- One of two upright guides for a paper cutter's clamp bar. Each keeps one end of the bar from moving sideways or backwards.
- Datum: clamp's centre line, bed level, inside face of the 2 mm front housing. At the guides the face is flat from 4 to 69 mm up; above that, a stiffening bead dishes it 2 mm forward.
- Fixing: 4.5 mm holes in the housing, 175.5 mm from the centre line, 12 and 63 mm up.
- Bar: 3 mm thick, running 0.2 mm behind the housing, its ends 167.3 mm from the centre line. Each end edge is 44 mm high, from 55.5 mm up when raised, and descends 42.7 mm.
- Load: up to 2.9 kN outward from the bar's end.
- Room: paper opening ends 158 mm from the centre line; a sliding plate passes 94 mm up; lock parts lie 12 mm behind the housing.
- Greased, in paper dust.
- 6,000 a year.

The bar needs a stop at its end and a lip behind it, which a T-section gives in one piece. It is sawn from 25 x 8 mm S235 flat, rebated 3.5 mm deep on both sides, and zinc-plated. Being symmetrical, the same piece fits either end.

The 16 mm stem sits against the housing and leaves 0.2 mm beside the bar. The 25 mm cap reaches about 4 mm behind the bar and leaves 0.3 mm of play there.

The guide runs from 5 to 90 mm above the bed, from just above the lower end of the housing's flat to just below the sliding plate. Its top 21 mm reach across the bead, where the housing doesn't fully back the stem. Even with the bar raised, 32 mm of its edge bears on the stem: 2,900/(3 x 32) = 30 MPa. Two M6 threads take screws from the front. Friction aside, they alone carry the thrust. With the bar raised it acts about 74 mm up, above both screws, so the upper one takes 2,900 x (74 - 12)/(63 - 12) = 3,500 N. In an M4 screw, which would suit the housing's 4.5 mm holes, that is 400 MPa in shear on 8.8 mm², and even class 8.8 yields at about 370 MPa. M6 brings it down to 3,500/20.1 = 175 MPa. The housing's designer is asked to open the guides' holes from 4.5 to 6.6 mm. The screws are M6 x 10 of class 10.9 with button heads (ISO 7380), 10.5 mm wide. Pan heads, 12 mm wide, would touch the backgauge when it is pushed right back in front of the left guide.

CAD program (FreeCAD, mm):

```python
"""Clamp guide. A T-section, whose cap keeps the clamp bar against the housing and away from the knife.

x counts from the guide's own middle, y upward from the bed, and z forward from the cap's back; the housing's inside face lies at z = 8.
"""

import FreeCAD as App
import Part
from FreeCAD import Vector

GUIDE_ZS = (12, 63)
GUIDE_W, GUIDE_CAP, GUIDE_T, GUIDE_DEPTH, GUIDE_ENDS = 16, 25, 8, 3.5, (5, 90)

low, top = GUIDE_ENDS
cap = Part.makeBox(GUIDE_CAP, top - low, GUIDE_T - GUIDE_DEPTH, Vector(-GUIDE_CAP / 2, low, 0))
guide = Part.makeBox(GUIDE_W, top - low, GUIDE_T, Vector(-GUIDE_W / 2, low, 0))
guide = guide.fuse(cap).removeSplitter()
for z in GUIDE_ZS:
    guide = guide.cut(Part.makeCylinder(6 / 2, GUIDE_T + 2, Vector(0, z, -1)))  # M6: the upper screw takes 3.5 kN

result = guide
Part.show(result)
```
